- Holds a limit-switch board on top of a plotter's carriage, where a striker on the arm can reach its lever.
- Datum: midway between two existing 3.5 mm plate screws, which stand at y ±12 on the plate's ribs (z = 0). They may be exchanged for ones 3 mm longer.
- Board: underside at z 10, two M3 holes at x 11.4, y 13.5 and -5.5.
- Below the board, switch pins stick out 1.2 mm along x 5.6. Socket pins stick out 1.8 mm from y 17.9 outward.
- Two more screw heads stand at x 16, y ±12 and must stay in place. They are Ø6.6 up to z 1.7 and narrow to Ø4.5 at their top, z 2.9.
- Loads: a switch lever, and a plug pushed in by hand.
- 50 a year.

The plate already has two screws in the right place, so the mount is a stepped block clamped under them and the plate needs no new holes. Its foot is 2 thick, which suits screws 3 mm longer.

From the foot a step rises to z 10 and carries the board directly. Three things shape it:

- A rebate 2.5 deep runs under the switch's pins, which need 1.2.
- The front edge is undercut at 45 degrees from x 10.5 to 15. It overhangs the next two screw heads without touching them.
- The block ends at y 17, short of the socket's pins.

The board's screws go into melted-in M3 inserts, because boards get replaced and a thread in plastic would wear. It is printed in PETG on its foot; the 45-degree undercut needs no support.

CAD program (build123d, mm):

```python
"""X switch mount. Origin on the ribs, between its two screws. The step is rebated for the switch's pins and undercut for the next screws."""

from build123d import *

ST35_CLEAR = 3.9
M3_INSERT_D, M3_INSERT_L = 4, 4  # heat-set inserts
LEAD_IN = 0.4  # chamfer at the mouth of seats
BASE_ROD_X = 49.5
ARM_ROD_Y = 25
BLOCK_HOLES = (16, 24)  # spacing of the plate's screws in x and y
BOARD_SCREWS = [(-2.5, 4.9), (16.5, 4.9)]
X_BOARD = (48, -14)
MOUNT_AT = (BASE_ROD_X - BLOCK_HOLES[0] / 2, -ARM_ROD_Y)
MOUNT_X, MOUNT_Y = (-6.5, 4.2, 7, 15), (-18.5, 17)
MOUNT_T, MOUNT_H = 2, 10
UP = (Align.CENTER, Align.CENTER, Align.MIN)


def outline(*corners):
    """A sketch through corners (u, v) or (u, v, fillet radius), anticlockwise."""
    with BuildSketch() as shape:
        Polygon(*[c[:2] for c in corners], align=None)
        for u, v, radius in (c for c in corners if len(c) == 3):
            fillet(shape.vertices().sort_by_distance((u, v, 0))[0], radius)
    return shape.sketch


def seat(at, way, d, depth, through=False, lead=LEAD_IN):
    """A hole in the open part from a face along way, with a lead-in at each mouth."""
    mouth = Plane(at, z_dir=way)
    with Locations(mouth):
        Cylinder(d / 2, depth, align=UP, mode=Mode.SUBTRACT)
    with Locations(mouth, *[Plane(mouth.offset(depth).origin, z_dir=-mouth.z_dir)] * through):
        Cone(d / 2 + lead, d / 2, lead, align=UP, mode=Mode.SUBTRACT)


back, riser, rebate, front = MOUNT_X
undercut, pin_room = 4.5, 2.5
with BuildPart() as mount:
    with BuildSketch(Plane.XZ.offset(-MOUNT_Y[1])):
        add(outline((back, 0), (front - undercut, 0), (front, undercut), (front, MOUNT_H), (rebate, MOUNT_H),
                    (rebate, MOUNT_H - pin_room), (riser, MOUNT_H - pin_room), (riser, MOUNT_T), (back, MOUNT_T)))
    extrude(amount=MOUNT_Y[1] - MOUNT_Y[0])
    with GridLocations(0, BLOCK_HOLES[1], 1, 2):
        Hole(ST35_CLEAR / 2)
    for u, v in BOARD_SCREWS:
        seat((X_BOARD[0] + v - MOUNT_AT[0], X_BOARD[1] - u - MOUNT_AT[1], MOUNT_H), (0, 0, -1), M3_INSERT_D, M3_INSERT_L + 1, lead=0.2)

result = mount.part
```
